- Clamps a silicone button skin onto a sealed tower, and finishes the hole where the tower meets the outer panel.
- Datum: the tower's shoulder; up is positive.
- Tower: neck 22 across rising to 14.1. The shoulder has pilot holes for 2.9 mm screws at ±17 from the centre.
- Skin: flange 21.2 across and 2 thick on the neck's top, to be squeezed to 1.6. Its button is 15 across and rises to 18.5.
- Panel: underside at 6.8, top at 10, with a 29 hole. It goes on afterwards and hides what lies below.
- The clamping must last for years under 3.5 m of chlorinated water.
- 20,000 a year.

The seal depends on this part not relaxing. PBT-GF30 creeps little and takes up hardly any water, so the squeeze stays; it is injection moulded.

It is a sleeve over the neck that seats on the shoulder. Its inner ledge is at 15.7, so when the foot touches down the skin is at exactly 1.6 mm. Tightening the screws harder can't crush it. The lip over the flange is 1.8 mm thick, with a 15.6 mm opening for the button.

The screws sit in two ears, 3.5 mm thick, under the panel. Their heads end below the panel's underside, and nobody can loosen the seal from outside.

The body is 28 mm across up to the panel's top, which leaves 0.5 mm all round in the hole. Above that it steps in and is bevelled, so it reads as a ring and doesn't catch. It parts at its foot and draws straight, with no slides.

The part in CadQuery (millimetres):

```python
"""Button bezel. A sleeve that clamps the button's skin; two screws under the panel draw it down on the tower's shoulder."""

import cadquery as cq

PANEL_Z = 224
TOWER_D = 28
NECK_D = 22
BUTTON_NECK = 228.1
BEZEL_Z, BEZEL_SCREW, BEZEL_EAR, BUTTON_FLANGE = 214, 17, 3.5, 1.6
CLEAR = {2.9: 3.2, 3.5: 3.8, 4.2: 4.5}
SIDES = (-1, 1)
DRAFT = 0.7

neck, panel, seat, reach = NECK_D / 2, PANEL_Z - BEZEL_Z, BUTTON_NECK + BUTTON_FLANGE - BEZEL_Z, BEZEL_SCREW + 5

sleeve = (
    cq.Workplane("XZ")
    .polyline([
        (neck + 0.3, 0),
        (TOWER_D / 2 + 0.1, 0),
        (TOWER_D / 2, panel),
        (neck + 1.8, panel),
        (neck + 1.65, seat + 0.6),
        (neck + 0.6, seat + 1.8),
        (7.8, seat + 1.8),
        (7.8, seat),
        (neck + 0.1, seat),
    ])
    .close()
    .revolve(360, (0, 0), (0, 1))
)

ears = (
    cq.Workplane("XY")
    .placeSketch(cq.Sketch().rect(2 * reach, 16).vertices().fillet(6))
    .extrude(BEZEL_EAR, taper=DRAFT)
    .faces(">Z")
    .workplane(origin=(0, 0, 0))
    .hole(TOWER_D - 2)
    .pushPoints([(s * BEZEL_SCREW, 0) for s in SIDES])
    .hole(CLEAR[2.9])
)

result = sleeve.union(ears)
```
